- Seat for a 15.875 mm PTFE check ball in a pump for HF, hydrochloric and sulphuric acid, ammonia and peroxide. The ball closes by weight and back flow.
- Two seats and two ball cages alternate in an upright 30 mm bore, seat lowest. From ledge to closing plug there is 58.0 mm. Each cage is 23.1 mm high, and the stack must be squeezed by 0.2 mm in all.
- The lower seat rests on a ledge round a 15 mm hole, the upper one on a cage 29.8 mm across with an 11 mm hole.
- The cage above has a foot 27.08 mm across and 3 mm high. Seat, ball and cage must come out as one unit.
- The lifted ball's centre stops 8.1 mm above the underside of that foot.
- No passage under 71 mm²; no leak round the outside.
- Back pressure is 7 bar cold, 2.5 bar at 90 C. No metal or rubber.
- Yearly need: 1,200.

PTFE withstands every liquid listed at 90 C. It cannot be injection moulded, so the seat is turned from rod.

- The stack sets the height between supporting face and cage: (58.2 - 2 x 23.1)/2 = 6 mm.
- The outside is 30.08 mm, 0.08 mm tight in the bore, which seals without rubber. A 0.5 mm chamfer starts it.
- A cup 2.5 mm deep is bored 26 mm and threaded M27 x 1 for the cage's foot, so that seat, ball and cage go in and come out as one unit. A plain cup, 0.08 mm tight on the foot, misses that: the bore grips the seat just as tightly over 8 mm of height, the cup grips the foot over 2.5 mm at most, and a pull on the cage leaves the seat behind. A relief 27.4 mm wide and 1 mm high lets the foot screw down to the cup's floor. The bore holds the seat with some 50 to 100 N, which is under 2 MPa of shear on the 1.5 turns left. The model shows the thread as its plain 26 mm bore.
- The cage's designer is asked to thread the foot M27 x 1 over its 3 mm, in place of the plain 27.08 mm, and to chamfer its lower edge to 25.7 mm, which starts it in the cup.
- The bore is 10 mm, or 78.5 mm². A 90 degree cone opens it to 13 mm, and the ball closes on a circle 11.2 mm across, well inside both edges of the cone.
- With the ball lifted, the narrowest gap, at the edge of the bore, is about 77 mm².
- At 7 bar the ball presses with 0.7 x 99 = 69 N.

The model, in FreeCAD:

```python
"""Valve seat."""

import FreeCAD as App
import Part
from FreeCAD import Vector

EDGE = 0.5  # lead-in chamfers
SEAL_GRIP = 0.08  # interference in the bore, on the diameter
GALLERY_D = 10
STACK_D = 30
SEAT_H = 6
SEAT_CONE = 1.5
SEAT_CUP = (26, 2.5)  # threaded M27 x 1, drawn plain: it holds the cage, so that each valve goes in and out as one cartridge
CUP_RELIEF = (27.4, 1)  # at the cup's floor, where the thread runs out

seat = Part.makeCylinder((STACK_D + SEAL_GRIP) / 2, SEAT_H + SEAT_CUP[1])
seat = seat.makeChamfer(EDGE, [e for e in seat.Edges if e.CenterOfMass.z < EDGE])

cup = Part.makeCylinder(SEAT_CUP[0] / 2, SEAT_CUP[1], Vector(0, 0, SEAT_H))
relief = Part.makeCylinder(CUP_RELIEF[0] / 2, CUP_RELIEF[1], Vector(0, 0, SEAT_H))
gallery = Part.makeCylinder(GALLERY_D / 2, SEAT_H)
cone = Part.makeCone(
    GALLERY_D / 2, GALLERY_D / 2 + SEAT_CONE, SEAT_CONE, Vector(0, 0, SEAT_H - SEAT_CONE)
)
seat = seat.cut(cup).cut(relief).cut(gallery).cut(cone)

result = seat.removeSplitter()
Part.show(result)
```
